- Lower housing half of a pluggable optical module; carries all other pieces. 50,000 a year, 0 to 70 °C.
- Datum: x from nose face, y from mid-plane, z from 2.9 mm below the heat sink face.
- Cage: takes a module 18.35 wide and 8.5 high; stop face x 68.8; two flaps pull at x 39.2, 90 N together.
- Heat: 3.5 W through a pad 14.5 × 11, centred x 44.5, seated z 5.45.
- Removable cover: seam z 10.1, x 0–65.3; a tooth on each side, x 39.2–45.4, reaches down to z 8.7 as the upper latch shoulder.
- Board 16.4 × 1: underside z 8.15, x 43.5–71.3, edge notches R0.8 at x 56.
- Port insert (receptacle): flange x 9.5–11, y ±7.4, pulled forward with 50 N; keel x 4.7–11.5, y ±2.4, down to z 2.4. Plug sleeve 12.4 × 7.7, centred z 6.7, 4.1 deep.
- Plate 12.2 × 0.3 at x 18.7; behind it two springs, 2.4 × 4.6, at y ±4, z 6.7, 11 N each.
- Latch: 0.4 strip flush in both sides, but stepped in by 0.9 at x 36–39.3 for the flaps; ears x 36.8–39 down to z 3.7, tongue z 5.7–8.5 to x 42; 2 travel, bridge under nose ending x 6.9; springs 1.4 × 7.5 from x 12.2, y ±7.85, z 7.1.

The base has to conduct heat, hold latch loads and locate many small pieces. A nickel-plated zinc die casting does this with only the screw holes machined.

The floor is 0.8 mm thick and steps up to a 2.55 mm pedestal under the pad, which shortens the heat path. Solid zinc behind x 39.2 forms the lower latch shoulders.

Beside the 16.4 mm board only 0.975 mm remains on each side, so no screw fits at the rear. Sloping hooks at x 62.7 hold the cover there, and two M1.4 threads at x 5.1, y ±7.5 hold it at the nose. They leave about 0.5 mm of wall.

Two ribs carry the board's rear, and posts fit its notches with 0.04 mm to spare lengthwise. Ramps lead the backing springs down into their beds. The beds' front walls stand 0.2 mm behind the plate as a hard stop. Grooves for the latch open upward, so strip and springs can be laid in before the cover.

The part in CadQuery (millimetres):

```python
"""Base."""

from math import radians, tan
import cadquery as cq

WIDTH, HEIGHT = 18.35, 8.5  # QSFP module, SFF-8661
SIDE = WIDTH / 2
SINK_Z = 2.9  # the face under the host's heat sink
LABEL_Z = SINK_Z + HEIGHT
NOSE_TOP, NOSE_BOTTOM, SEAM = LABEL_Z + 1.6, 0.3, 10.1
CHIN_X = 15.3
NOSE_END = 20
REAR = 65.3
TIP = 73
STOP_X = TIP - 4.2  # QSFP stop face
SHOULDER_X = STOP_X - 29.6  # QSFP latch shoulders
LEAD_OUT = [(SHOULDER_X, SIDE - 0.3), (SHOULDER_X + 0.5, SIDE), (SHOULDER_X, SIDE)]  # a flap lifted this far rides over the shoulder
LIP_Z, RELIEF_Z, RELIEF_X, FOOT_X, FOOT_Y = SINK_Z + 2.7, 4.7, 51.4, 70.1, 8.15
LAND_Y = 6.8  # edge of the heat sink land beside the relief
LIP_HOLE, LIP_HOLE_X, LIP_HOLE_Y = 1.5, 69.8, 6
HOOK_X, HOOK_Z, HOOK_RUN, HOOK_RISE, TOE_X, TOE_Z = 62.7, 10.7, 0.9, 1, 61.4, 9.2
TOOTH_X, TOOTH_END = 44.2, 45.6
EDGE_R, PLAY, DRAFT = 0.2, 0.1, 1
LEAN = tan(radians(DRAFT))
WALL, BAY_Y, BAY_R, BAY_DRAFT = 0.8, 6.4, 0.4, 1.5
FLOOR = SINK_Z + WALL
PEDESTAL_X = 35.5
PEDESTAL_Z = 5.45
BAY_X, LEDGE_Y, INNER_Y, TRACK_GAP = 43.2, 7.5, 8.3, 0.2  # board bay; the rear walls stand clear of the tracks
SCREW_X = 5.1
SCREW_Y = 7.5
SCREW_D = 1.4
TAP_DRILL = 1.1
TAP_DEPTH = 4
DRILL_DEPTH = 4.8
STRIP, BEND_R, CORNER_R = 0.4, 0.4, 0.2
ARM_Z, ARM_H, TONGUE_H = 7.1, 5.8, 2.8
EAR_LOW = 3.7
TRACK_W = STRIP + 2 * PLAY
HOLLOW = 0.9
GROOVE_Y = SIDE - STRIP - PLAY
TRACK_Y = GROOVE_Y - HOLLOW
GROOVE_Z, NOTCH_Z = ARM_Z - ARM_H / 2 - PLAY, ARM_Z - TONGUE_H / 2 - PLAY
TOOTH_Z, NOTCH_END = 2 * ARM_Z - NOTCH_Z, SHOULDER_X + 3
BRIDGE_END = 6.9
EAR_X = 36.8
LUG_X = 19.7
RAMP_X = 32.8
SPRING_L = 7.5
SPRING_X = LUG_X - SPRING_L
POCKET_Y = 7.1
POCKET_H = 1.8
PORT_Z, MOUTH_H, MOUTH_Y, MOUTH_L, THROAT_Y, FLARE = 6.7, 8, 6.55, 4.1, 6.3, 0.4  # the mouth takes the plug's sleeve, 12.4 x 7.7
CATCH_X = 1.6
FACE_X = CATCH_X + 8.3  # optical plane
PORT_FLOOR = PORT_Z - MOUTH_H / 2
GUIDE_X = 4.6
FLARE_L = 0.6
COLLAR_END = 11.6
KEEL_Y = 2.4
KEEL_H = 0.5
FLANGE_X = 9.5
FLANGE_END = 11
FLANGE_Y = 7.4
MT_L = 8
MT_END = FACE_X + MT_L
KEEPER_T = 0.8
SHIELD_X = MT_END + KEEPER_T
SHIELD_T = 0.3
SHIELD_Y = 6.1
BACK_D = 2.4
BACK_L = 4.6
BACK_Y = 4
BACK_X, SEAT_X = SHIELD_X + SHIELD_T, SHIELD_X + SHIELD_T + BACK_L
BUTT_X, CRADLE_END, CRADLE_Y, CRADLE_Z = BACK_X + 0.2, SEAT_X + 1.2, 2, 8  # the cradles' fronts are the plate's hard stop
CARD_T = 1
CARD_Z = LABEL_Z - 2.25 - CARD_T
POST_X = 56
POST_R = 0.77
NIP_W = 0.4


def patch(z, x0, x1, y0, y1, r=0):
    """A rectangle by its edges, at height z."""
    plan = cq.Wire.makePolygon([(x0, y0, z), (x1, y0, z), (x1, y1, z), (x0, y1, z)], close=True)
    return plan.fillet2D(r, plan.Vertices()) if r else plan


def prism(plan, height, taper=0):
    """A solid raised on a plan; a positive taper narrows it."""
    if not taper:
        return cq.Workplane(obj=cq.Solid.extrudeLinear(plan, [], cq.Vector(0, 0, height)))
    end = plan.offset2D(-abs(height) * tan(radians(taper)), "intersection")[0]
    return cq.Workplane(obj=cq.Solid.makeLoft([plan, end.moved(cq.Location((0, 0, height)))]))


def mouth():
    """The plan of the room for the plug's sleeve, with its lead-in."""
    points = [(FLARE - 2, -MOUTH_Y - 2), (FLARE, -MOUTH_Y), (MOUTH_L, -MOUTH_Y),
              (MOUTH_L, MOUTH_Y), (FLARE, MOUTH_Y), (FLARE - 2, MOUTH_Y + 2)]
    plan = cq.Wire.makePolygon([(x, y, SEAM) for x, y in points], close=True)
    return plan.fillet2D(BAY_R, [v for v in plan.Vertices() if v.Center().x > FLARE + 1])


def bay_room():
    """The room inside the base, down to its floor."""
    flange_front = FLANGE_X - tan(radians(BAY_DRAFT)) * (SEAM - PORT_Z)  # the flange bears on its front wall
    half = [(-2, THROAT_Y), (flange_front, THROAT_Y), (flange_front, FLANGE_Y + 0.2), (FLANGE_END + 0.3, FLANGE_Y + 0.2),
            (FLANGE_END + 0.3, BAY_Y), (BAY_X, BAY_Y), (BAY_X, LEDGE_Y), (REAR - WALL, LEDGE_Y)]
    plan = cq.Wire.makePolygon([(x, -y, SEAM) for x, y in half] + [(x, y, SEAM) for x, y in reversed(half)], close=True)
    bays = prism(plan.fillet2D(BAY_R + 0.1, plan.Vertices()), PORT_FLOOR - SEAM, BAY_DRAFT)

    # the floor steps up to the heat pedestal
    steps = (
        cq.Workplane("XZ")
        .polyline([(COLLAR_END + 1, 0), (TIP, 0), (TIP, PEDESTAL_Z), (PEDESTAL_X, PEDESTAL_Z), (PEDESTAL_X - 2, FLOOR),
                   (COLLAR_END + 2, FLOOR), (COLLAR_END + 1, PORT_FLOOR)])
        .close()
        .extrude(SIDE, both=True)
    )
    # cradles of the backing springs
    cradle = prism(patch(CRADLE_Z, BUTT_X - PLAY, CRADLE_END, CRADLE_Y, SIDE, BAY_R), -HEIGHT, -BAY_DRAFT)
    bays = bays.cut(steps).cut(cradle).cut(cradle.mirror("XZ"))
    return (
        bays.edges()
        .filter(lambda e: e.BoundingBox().zmax < PEDESTAL_Z + PLAY and abs(e.Center().y) > 1 and e.Center().x > COLLAR_END + 2)
        .fillet(0.3)
    )


def latch_grooves():
    """The grooves of the latch arms, open toward the cover."""
    groove = (
        cq.Workplane("XY", origin=(0, 0, GROOVE_Z))
        .polyline([(0, GROOVE_Y), (SHOULDER_X, GROOVE_Y), *LEAD_OUT, (SHOULDER_X, WIDTH), (0, WIDTH)])
        .close()
        .extrude(HEIGHT)
    )
    groove = groove.union(prism(patch(GROOVE_Z, RAMP_X - SPRING_L, SHOULDER_X, TRACK_Y, WIDTH, CORNER_R), HEIGHT, -DRAFT))
    notch_y = TRACK_Y - LEAN * (NOTCH_Z - GROOVE_Z)
    groove = groove.union(prism(patch(NOTCH_Z, EAR_X, NOTCH_END, notch_y, WIDTH, CORNER_R), HEIGHT, -DRAFT))
    # track of the lower ear
    groove = groove.union(prism(patch(GROOVE_Z, EAR_X - SPRING_L, SHOULDER_X, TRACK_Y, TRACK_Y + TRACK_W, CORNER_R),
                                EAR_LOW - PLAY - GROOVE_Z))
    # spring pocket
    groove = groove.union(prism(patch(ARM_Z - POCKET_H / 2, SPRING_X, LUG_X + 1.5, POCKET_Y, WIDTH, CORNER_R), HEIGHT, -DRAFT))
    # seat of the cover's tooth
    tooth = (
        cq.Workplane("XZ", origin=(0, INNER_Y - 2 * PLAY, 0))
        .polyline([(EAR_X, TOOTH_Z), (TOOTH_X, TOOTH_Z), (TOOTH_END, SEAM), (EAR_X, SEAM)])
        .close()
        .extrude(-2)
    )
    return groove.union(tooth)


def base_casting():
    base = (
        cq.Workplane("XZ")
        .polyline([(0, NOSE_BOTTOM), (CHIN_X, NOSE_BOTTOM), (NOSE_END, SINK_Z), (TIP, SINK_Z), (TIP, LIP_Z), (REAR, LIP_Z),
                   (REAR - LEAN * (LABEL_Z - LIP_Z), LABEL_Z), (HOOK_X, LABEL_Z), (HOOK_X, HOOK_Z),
                   (HOOK_X + HOOK_RUN, HOOK_Z - HOOK_RISE), (HOOK_X + HOOK_RUN, TOE_Z), (TOE_X, TOE_Z),
                   (TOE_X - HOOK_RUN, SEAM), (LEAN * (SEAM - PORT_FLOOR), SEAM), (0, PORT_FLOOR)])
        .close()
        .extrude(SIDE, both=True)
    )
    base = (
        base.edges()
        .filter(lambda e: abs(e.Center().y) > INNER_Y and e.BoundingBox().zmax < SINK_Z + PLAY and e.Center().x > 1)
        .fillet(EDGE_R)
    )
    base = base.cut(bay_room())
    base = base.cut(prism(mouth(), PORT_FLOOR - SEAM, BAY_DRAFT))
    # takes the receptacle's keel, key down only
    base = base.cut(prism(patch(PORT_FLOOR, GUIDE_X - 0.3, COLLAR_END + 0.3, -KEEL_Y - 0.2, KEEL_Y + 0.2, BAY_R), -KEEL_H, DRAFT))
    # the shield plate's hard stop stands square
    base = base.cut(prism(patch(FLOOR, MT_END, BUTT_X, -SHIELD_Y - PLAY, SHIELD_Y + PLAY), HEIGHT))

    # beds of the backing springs, with a ramp down to each seat
    low = PORT_Z - BACK_D / 2 - PLAY
    bed = (
        cq.Workplane("XZ", origin=(0, BACK_Y, 0))
        .polyline([(BACK_X, low), (SEAT_X, low), (SEAT_X, CRADLE_Z - FLARE_L), (SEAT_X + FLARE_L, CRADLE_Z), (BACK_X, CRADLE_Z)])
        .close()
        .extrude(BACK_D / 2 + PLAY, both=True)
        .edges("|X and <Z")
        .fillet(BACK_D / 2)
    )
    base = base.cut(bed).cut(bed.mirror("XZ"))

    # ledges for the board
    base = base.cut(prism(patch(CARD_Z - PLAY, BAY_X - 0.1, TIP, -INNER_Y, INNER_Y, BAY_R), HEIGHT))
    base = base.cut(prism(patch(CARD_Z - TRACK_GAP, REAR - 2, TIP, 0.5 - LEDGE_Y, LEDGE_Y - 0.5), 1))

    # post: snug in the board's notch lengthwise
    post = (
        cq.Workplane("XY", origin=(POST_X, INNER_Y, CARD_Z - PLAY))
        .circle(POST_R)
        .extrude(CARD_T)
        .faces(">Z")
        .edges()
        .chamfer(0.3)
    )
    # crush rib: nips the board under the hook
    rib = prism(patch(CARD_Z - PLAY, HOOK_X, HOOK_X + NIP_W, LEDGE_Y, INNER_Y), PLAY)
    for seat in (post, rib):
        base = base.union(seat).union(seat.mirror("XZ"))

    # the recess behind the stop face, and the relief along one side
    base = base.cut(prism(patch(RELIEF_Z, STOP_X, TIP + 1, -FOOT_Y, FOOT_Y, BAY_R), -RELIEF_Z))
    base = base.cut(prism(patch(RELIEF_Z, RELIEF_X, FOOT_X, LAND_Y, WIDTH, BAY_R), -RELIEF_Z))
    base = base.cut(
        cq.Workplane("XY", origin=(0, 0, LIP_Z))
        .pushPoints([(LIP_HOLE_X, s * LIP_HOLE_Y) for s in (1, -1)])
        .box(LIP_HOLE, LIP_HOLE, HEIGHT / 2)
    )

    # room for the slider's bridge; its end is the rear stop
    core_low, core_high = NOSE_BOTTOM + STRIP + 2 * PLAY, 2 * NOSE_TOP
    core = (
        cq.Workplane("YZ", origin=(0, 0, (core_low + core_high) / 2))
        .rect(2 * GROOVE_Y, core_high - core_low)
        .extrude(BRIDGE_END)
        .edges("|X")
        .fillet(BEND_R)
    )
    bridge = (
        cq.Workplane("YZ", origin=(0, 0, (NOSE_TOP - 1) / 2))
        .rect(2 * WIDTH, NOSE_TOP + 1)
        .extrude(BRIDGE_END)
        .cut(core)
    )
    base = base.cut(bridge)

    grooves = latch_grooves()
    return base.cut(grooves).cut(grooves.mirror("XZ"))


base = base_casting()
for diameter, depth in ((SCREW_D, TAP_DEPTH), (TAP_DRILL, DRILL_DEPTH)):
    base = base.cut(
        cq.Workplane("XY", origin=(0, 0, SEAM))
        .pushPoints([(SCREW_X, s * SCREW_Y) for s in (1, -1)])
        .circle(diameter / 2)
        .extrude(-depth)
    )

result = base
```
